When a survey plane's rescue parachute fires, a sprung lid swings open and then leaves its hinge. This part is the fixed half of that hinge, set in the plane's foam body. The datum is the hinge pin's axis.

- Pin: 4 mm in diameter, 65 mm long. Foam lugs, 33.1 mm to each side of the middle, stop it from sliding out.
- Moving half: 59 mm wide, turning freely on the pin.
- At 100° open, the moving half's heel must strike a firm stop 10 mm below the axis.
- A torsion spring of 0.16 N m rests one 17 mm leg on that same surface. The leg slants down, and its tip bears 14.5 mm ahead of the axis.
- The foam seat lies 12 mm below the axis, and reaches from 18 mm ahead of it to about 55 mm behind.
- Foam dents easily, so spread the load.
- Outdoors, 1,000 a year.

A flat foot with two upright cheeks does the job, and at 1,000 a year it is injection-moulded. I choose PA6-GF30 because thin walls must take a blow from the opening lid.

The foot is 2 mm thick, which fills the height between the seat and the stop exactly. It measures 66 x 56 mm and reaches 40 mm behind the axis, so the heel's blow and the spring leg's 0.16 / 0.0145 = 11 N spread over foam.

The cheeks are 3 mm thick and leave 60 mm between them at the foot, 0.5 mm to each side of the moving half. They are broad at the root and slope to a rounded top 8 mm above the axis. With 0.6° of draft, the part leaves a plain two-part mould. The 4.1 mm pin hole runs across the mould's opening, so it is drilled afterwards through both cheeks, which spares a slide. The lugs keep the pin in, so the cheeks need no clip.

The model, in FreeCAD:

```python
"""Hinge base."""

import math
import FreeCAD as App
import Part
from FreeCAD import Vector

SIDES = (1, -1)  # left, right
DRAFT = 0.6
LID_PIN = 4
HINGE_HALF = 33
HINGE_CHEEK = 3
HINGE_FLOOR = 10
HINGE_WALL = 2
HINGE_BASE = (-16, 40)


def bore(at, along, d, depth):
    """A hole that is drilled after moulding."""
    return Part.makeCylinder(d / 2, depth + 1, at - along, along)


def across(corners, x0=-120, x1=120):
    """A side view (y, z) drawn out along x."""
    points = [Vector(x0, c[0], c[1]) for c in corners]
    solid = Part.Face(Part.makePolygon(points + points[:1])).extrude(Vector(x1 - x0, 0, 0))
    for y, z, *radius in corners:
        if radius:
            middle = Vector((x0 + x1) / 2, y, z)
            edges = [e for e in solid.Edges if e.CenterOfMass.distanceToPoint(middle) < 1e-4]
            solid = solid.makeFillet(radius[0], edges)
    return solid


HINGE_BASE_BORES = [bore(Vector(s * HINGE_HALF, 0, 0), Vector(-s, 0, 0), LID_PIN + 0.1, HINGE_CHEEK + 1) for s in SIDES]  # the pod's lugs keep the pin in


def hinge_base_blank():
    floor = -HINGE_FLOOR
    y0, y1 = HINGE_BASE
    base = Part.makeBox(2 * HINGE_HALF, y1 - y0, HINGE_WALL, Vector(-HINGE_HALF, y0, floor - HINGE_WALL))
    base = base.makeFillet(1, [e for e in base.Edges if abs(e.Length - HINGE_WALL) < 1e-6])

    side = across([(20, floor), (4, 8, 8), (-10, 8, 6), (-14, floor)], -HINGE_HALF - 1, HINGE_HALF + 1)
    height = HINGE_FLOOR + 9
    inset = height * math.tan(math.radians(DRAFT))
    cheeks = []
    for s in SIDES:
        points = [
            Vector(s * (HINGE_HALF - HINGE_CHEEK), y0, floor),
            Vector(s * HINGE_HALF, y0, floor),
            Vector(s * (HINGE_HALF - inset), y0, floor + height),
            Vector(s * (HINGE_HALF - HINGE_CHEEK + inset), y0, floor + height),
        ]
        cheek = Part.Face(Part.makePolygon(points + points[:1])).extrude(Vector(0, y1 - y0, 0))
        cheeks.append(cheek.common(side))
    return base.multiFuse(cheeks).removeSplitter()


blank = hinge_base_blank()
bores = HINGE_BASE_BORES

result = blank.cut(bores)
Part.show(result)
```
